- Closes the end of two ball rows in a sliding gripper finger, so that no ball can roll out.
- Datum: the middle of the finger's rear edge, on its end face. That face is 12 wide and 8.1 high.
- Balls: 3 mm, centred 6.4 either side of the middle and 2.5 up.
- The plate travels with the finger in a channel 14 wide, whose floor is 0.5 below the datum.
- Fixing points on the finger: two M2.5 threads, 3.1 either side and 5.1 up, for countersunk ISO 7046 screws.
- Two such plates meet face to face when the gripper shuts empty, pressed together by up to 125 N. Their outer faces lie 1.6 from the finger, and nothing may stand proud of them.
- Greased, indoor.
- Four per gripper: 6,000 a year.

At 6,000 a year a small flat part earns a simple die. The plate is pierced and blanked from 1.6 mm 304 strip, then countersunk and tumbled.

The balls' centres lie 0.4 outside the finger's sides, so a plate as wide as the finger would catch them off centre. Two ears widen it to 13.6 at the height of the balls, which covers their centres and still clears the channel by 0.2 each side. Above the ears it returns to the finger's 12 mm. Its lower edge sits 0.2 above the finger's rear face.

The countersinks are 5.6 across and sink the screw heads about 0.05 below the face. The plates, not the screws, then take the closing force. All corners have a 0.8 radius, half the thickness, which suits the punch.

The part in CadQuery (millimetres):

```python
"""Ball stop plate."""

import cadquery as cq

BOTH = (1, -1)
FINGER_W = 12
BASE_H = 8.1
STOP_PLATE_T, STOP_PLATE_BACK, STOP_PLATE_EAR = 1.6, 0.2, 6.8
PLATE_SCREW_X = 3.1
PLATE_SCREW_Z = 5.1
PLATE_HOLE_D = 2.9
PLATE_SINK_D = 5.6


def stop_plate_corners():
    side = [(FINGER_W / 2 - 0.8, STOP_PLATE_BACK), (STOP_PLATE_EAR, 1.8), (STOP_PLATE_EAR, 5.2), (FINGER_W / 2, 6.4), (FINGER_W / 2, BASE_H)]
    return side + [(-x, y) for x, y in side[::-1]]


plate = (
    cq.Workplane("XY")
    .polyline(stop_plate_corners())
    .close()
    .extrude(STOP_PLATE_T)
    .edges("|Z")
    .fillet(STOP_PLATE_T / 2)
    .faces(">Z")
    .workplane(origin=(0, 0, 0))
    .pushPoints([(s * PLATE_SCREW_X, PLATE_SCREW_Z) for s in BOTH])
    .cskHole(PLATE_HOLE_D, PLATE_SINK_D, 90)
)

result = plate
```
